- Base of a belt-driven table axis, ±100 mm of travel.
- Datum: middle of travel, centreline, rail seats. x along the travel, z up.
- Two rails, 12 wide and 295 long, M3 at 25 pitch, at y ±38.
- Supports 9 below the seats: M5 threads at x −209, 96.5 and 186, y ±24; 4 mm pins at (92, 51.5) and (182, −51.5).
- Motor beneath at x 138: 38.1 pilot, M4 on a 47.14 square.
- Idler at x −138, reaching 4.6 below the seats; its 7 mm pin comes from below and shifts 8 inward, 3 outward. M4 tensioner screws at x −122, −97, y ±24.
- Stop blocks, 12 wide, at x ±158.5, y ±38, M5 from below.
- Home switch at (−152, −24), plugged from below: its 9.4 × 6.1 neck passes through the bed. M3 screws at x −159, y −20 and −28.
- Cover and end block meet the ends at x −240.5 and 203, with M4 screws at y ±52, 2.5 below the seats.
- Load 130 N, moving at 500 mm/s.
- 300 a year.

A long part with one cross-section, 133 m of it a year, suits an extrusion. In 6063-T6 the die gives a 126 mm wide base, 10 mm thick, with 5 mm edge walls 20.5 mm high and a 34 mm trough. The idler needs that trough: it reaches 4.6 mm below the seats, and the trough's floor lies at 5.

Between the screws at −209 and 96.5 the bed spans 305.5 mm. With about 20,000 mm⁴, 130 N in the middle sags it by about FL³/48EI = 0.06 mm.

Extruded faces are not flat enough for rails, so both seats are milled 1 mm deep in one clamping. One has a shoulder that aligns its rail. The other leaves 0.5 mm each side, so that its rail can follow the first. The stop blocks stand on the same seats.

The idler pin's slot is 20 × 9 mm. The two pin holes are reamed to 4.03 mm, so the bed lifts off and returns to its place.

The part in build123d (millimetres):

```python
"""Y bed."""

from build123d import *

UP = (0, 0, 1)
DOWN = (0, 0, -1)
LEFT = (-1, 0, 0)
RIGHT = (1, 0, 0)
PITCH = {3: 0.5, 4: 0.7, 5: 0.8, 6: 1, 8: 1.25}  # ISO metric coarse
CLEARANCE = {3: 3.4, 4: 4.5, 5: 5.5, 6: 6.6, 8: 9}
COUNTERBORE = {3: 6.5, 4: 8, 5: 10, 6: 11}
WASHER_BORE, WASHER_SUNK = {5: 11, 6: 13}, {5: 6, 6: 7}  # counterbores for a cap screw on its lock washer, DIN 974
LEAD_IN = 0.4
DOWEL_FREE = 4.03


def grid(xs, ys):
    return [(x, y) for y in ys for x in xs]


def both(size):
    return (-size, size)


def row(count, pitch, middle=0):
    return [middle + (k - (count - 1) / 2) * pitch for k in range(count)]


AXIS_COVER_T = 1.5
FRONT_MEMBER_Y = -190
TRAVEL, OVERRUN = 200, 3
BED_HALF, BED_BACK, BED_FACE, BED_WALL, BED_WALL_TOP, BED_R = 63, -9, 1, 5, 11.5, 0.8
BED_T = BED_FACE - BED_BACK
TROUGH_HALF, TROUGH_Z = 17, -5
RAIL_Y = 38
RAIL_HOLES = row(12, 25)
RAIL = (12, 8)
PULLEY_X = 138
MOTOR_PILOT = 38.1
MOTOR_HOLES = grid(both(23.57), both(23.57))
LAND_Y = 24  # the line of small fittings between trough and rail
SLIDER_SCREW_X = -122
SLACK_OFF, TAKE_UP = 8, 3  # the belt passes over the idler's flange at 5.6
LUG_X = -97
CARRIAGE_L = 80
COVER_TOP = 28
BUFFER_H = 8
STOP_BLOCK = (15, 12, COVER_TOP - AXIS_COVER_T)
STOP_REACH = OVERRUN + BUFFER_H + STOP_BLOCK[0] / 2  # from the end of the travel to the middle of a stop block
END_STOPS, COVER_RESTS = (grid(both((TRAVEL + CARRIAGE_L) / 2 + STOP_REACH), [y]) for y in (RAIL_Y, -RAIL_Y))
SWITCH_REACH, SWITCH_HOLES = 12, grid([-7], both(4))
SWITCH_NECK_HOLE = 11.5
SWITCH_AT = (-(TRAVEL + CARRIAGE_L) / 2 - SWITCH_REACH, -LAND_Y)
END_SCREW_Y, Y_END_SCREW_Z = 52, -2.5
NOZZLE_Y = 19
Y_COVER_FRONT = -223
Y_COVER_REAR = 232
END_BLOCK_T = 10
Y_BED_FROM, Y_BED_TO = Y_COVER_FRONT + AXIS_COVER_T - NOZZLE_Y, Y_COVER_REAR - END_BLOCK_T - NOZZLE_Y
Y_BED_FRONT_SCREWS = grid([FRONT_MEMBER_Y - NOZZLE_Y], both(LAND_Y))
Y_BED_REAR_SCREWS = grid((96.5, 186), both(LAND_Y))
Y_BED_DOWELS = [(92, 51.5), (182, -51.5)]


def level(z, points):
    return [(x, y, z) for x, y in points]


def moved(points, dx, dy=0):
    return [(x + dx, y + dy) for x, y in points]


def facing(points, out):
    return Locations(*[Plane(p, z_dir=out).location for p in points])


def block(xs, ys, zs, mode=Mode.ADD):
    with Locations((sum(xs) / 2, sum(ys) / 2, sum(zs) / 2)):
        Box(*(abs(b - a) for a, b in (xs, ys, zs)), mode=mode)


def pad(plane, points, size, r, length, mode=Mode.ADD):
    """Rectangles with round corners, raised from the plane; r of half the width gives slots."""
    with BuildSketch(plane) as outline:
        with Locations(*points):
            if 2 * r == min(size):
                SlotOverall(max(size), min(size), rotation=90 if size[1] > size[0] else 0)
            elif r:
                RectangleRounded(*size, r)
            else:
                Rectangle(*size)
    extrude(outline.sketch, length, dir=plane.z_dir, mode=mode)


def window(plane, points, size, r, depth):
    pad(plane, points, size, r, -depth, Mode.SUBTRACT)


def prism(plane, corners, length, r=0, mode=Mode.ADD):
    """A polygon raised from the plane; a third number at a corner is its own radius."""
    with BuildSketch() as outline:
        Polygon(*[c[:2] for c in corners], align=None)
        for c in corners:
            if radius := c[2] if len(c) > 2 else r:
                fillet(outline.vertices().sort_by_distance((*c[:2], 0))[0], radius)
    extrude(plane * outline.sketch, length, dir=plane.z_dir, mode=mode)


def drill(points, out, d, depth):
    with facing(points, out):
        Cylinder(d / 2, depth, align=(Align.CENTER, Align.CENTER, Align.MAX), mode=Mode.SUBTRACT)


def countersink(points, out, d, mouth):
    with facing(points, out):
        Cone(d / 2, mouth / 2, (mouth - d) / 2, align=(Align.CENTER, Align.CENTER, Align.MAX), mode=Mode.SUBTRACT)


def seat(points, out, d, depth, blind=False):
    """A reamed or bored hole with its lead-in; a blind one is drilled deeper than it is reamed."""
    drill(points, out, d, depth)
    if blind:
        drill(points, out, round(d - 0.2, 1), depth + 0.5)
    countersink(points, out, d, d + 2 * LEAD_IN)


def tap(points, out, m, depth):
    """A blind tapped hole: the core is drilled three pitches deeper than the thread."""
    drill(points, out, m, depth)
    drill(points, out, m - PITCH[m], depth + 3 * PITCH[m])


def counterbore(points, out, m, sunk, depth):
    drill(points, out, CLEARANCE[m], depth)
    drill(points, out, COUNTERBORE[m], sunk)


def washer_bore(points, out, m, depth):
    drill(points, out, CLEARANCE[m], depth)
    drill(points, out, WASHER_BORE[m], WASHER_SUNK[m])


def flat(z):
    return Plane.XY.offset(z)


def side(x):
    """Seen from the right: y to the right, z up."""
    return Plane.YZ.offset(x)


BED_HALF_SECTION = [(BED_HALF, BED_BACK), (BED_HALF, BED_WALL_TOP), (BED_HALF - BED_WALL, BED_WALL_TOP), (BED_HALF - BED_WALL, BED_FACE),
                    (TROUGH_HALF, BED_FACE), (TROUGH_HALF, TROUGH_Z)]
BED_SECTION = BED_HALF_SECTION + [(-y, z) for y, z in reversed(BED_HALF_SECTION)]
RAIL_SCREWS = grid(RAIL_HOLES, both(RAIL_Y))
SLIDER_SCREWS, LUG_SCREWS = grid([SLIDER_SCREW_X], both(LAND_Y)), grid([LUG_X], both(LAND_Y))


def bed(start, end, blocks):
    """A length of the axis extrusion, machined for rails, motor, idler, stop blocks and home switch"""
    prism(side(start), BED_SECTION, end - start, BED_R)
    for low in (RAIL_Y - RAIL[0] / 2, -RAIL_Y - RAIL[0] / 2 - 0.5):  # the first rail lies against its shoulder
        block((start, end), (low, low + RAIL[0] + 1), (0, BED_FACE), Mode.SUBTRACT)
    drill(level(0, RAIL_SCREWS), UP, 3, -BED_BACK)
    seat([(PULLEY_X, 0, BED_BACK)], DOWN, MOTOR_PILOT, BED_T)
    drill(level(BED_FACE, moved(MOTOR_HOLES, PULLEY_X) + SLIDER_SCREWS + LUG_SCREWS), UP, 4, BED_T)
    washer_bore(level(BED_BACK, blocks), DOWN, 5, -BED_BACK)
    window(flat(TROUGH_Z), [((SLACK_OFF - TAKE_UP) / 2 - PULLEY_X, 0)], (9 + SLACK_OFF + TAKE_UP, 9), 4.5, TROUGH_Z - BED_BACK)
    drill(level(BED_FACE, moved(SWITCH_HOLES, *SWITCH_AT)), UP, 3, BED_T)
    drill(level(BED_FACE, [SWITCH_AT]), UP, SWITCH_NECK_HOLE, BED_T)


with BuildPart() as y_bed:
    bed(Y_BED_FROM, Y_BED_TO, END_STOPS + COVER_RESTS)
    counterbore(level(BED_FACE, Y_BED_FRONT_SCREWS + Y_BED_REAR_SCREWS), UP, 5, 5.5, BED_T)
    seat(level(BED_BACK, Y_BED_DOWELS), DOWN, DOWEL_FREE, BED_T)
    for x, out in ((Y_BED_FROM, LEFT), (Y_BED_TO, RIGHT)):
        tap([(x, y, Y_END_SCREW_Z) for y in both(END_SCREW_Y)], out, 4, 12)

result = y_bed.part
```
